A camera sits in a ball that tilts under the drone's nose. This part closes the ball's flat side and carries one of its two pivots. Distances run outward from the ball's centre along the tilt axis.

The ball offers a round recess, 92.2 mm across, from 25 to 28 mm. Three 1.8 mm pilot holes for 2.2 mm tapping screws (heads 4.2 mm across, 1.8 high) lie on a 40 mm radius, 120° apart. A 1 mm foam ring, 87 to 92 mm across, lies beneath the rim, in a step 0.7 mm deep that goes down to 24.3 mm; the bosses round the pilot holes end at 25 mm and carry the lid.

The pivot is a bonded aluminium pin, 12 mm thick, with an 18 mm flange on the inside. Its bearing sits from 30 to 35 mm and puts 4 N on it at 3 g. A fixed arm sweeps past at 29 mm, so nothing may stand out beyond 28. Dust and sun outside; the camera must stay reachable. 60 a year.

The arm passes 1 mm away, so this becomes a plain disc whose outer face is flush with the ball. It fills the recess's 3 mm depth.

The load is tiny: 4 N, about 6 mm from the disc's middle, is 24 N·mm. What counts is that the pivot runs true. The disc is 91.8 mm across, which leaves 0.2 mm all round in the recess. The screws have only 0.15 mm all round in their holes, so they stop the disc before the rim does, and the recess alone doesn't centre it. The pivot can sit 0.15 mm off the tilt axis, and the glue gap can add 0.1 mm. So each time the lid goes on, swing the ball through its whole tilt on its other pivot with a dial gauge on the pin, first from above and then from the side: the ball tilts only a third of a turn, and one direction alone can miss the error. Shift the disc until both readings change by less than 0.1 mm, and only then tighten the screws. A 0.3 mm chamfer on the inner edge helps it enter.

Sintered PA12 needs no tool at 60 a year, is light, and takes paint against the sun.

The screw heads sink into 4.8 mm counterbores, 2 mm deep, so they end below the surface; 1 mm of material remains under each head. Their clearance holes are 2.5 mm. The centre hole is 12.2 mm, which leaves a thin glue gap round the pin, whose flange bears on the inner face.

The model, in build123d:

```python
"""Ball lid. Closes the ball and carries its journal; z points out of the ball, and z = 0 is the inner face, 25 mm from the ball's centre"""

from build123d import *

PLAY = 0.1
LID_SCREWS = [Vector(40, 0).rotate(Axis.Z, a) for a in (0, 120, 240)]
LID_R = 45.9
BASE = (Align.CENTER, Align.CENTER, Align.MIN)
CUT = Mode.SUBTRACT
BALL_SIDE = 3  # thickness of the ball's side wall and lid
JOURNAL_D = 12

with BuildPart() as lid:
    Cylinder(LID_R, BALL_SIDE, align=BASE)
    chamfer(lid.edges().sort_by(Axis.Z)[0], 0.3)
    Cylinder(JOURNAL_D / 2 + PLAY, 10, mode=CUT)
    with Locations([(p.X, p.Y, 1) for p in LID_SCREWS]):
        Cylinder(1.25, 10, mode=CUT)
        Cylinder(2.4, 5, align=BASE, mode=CUT)

result = lid.part
```
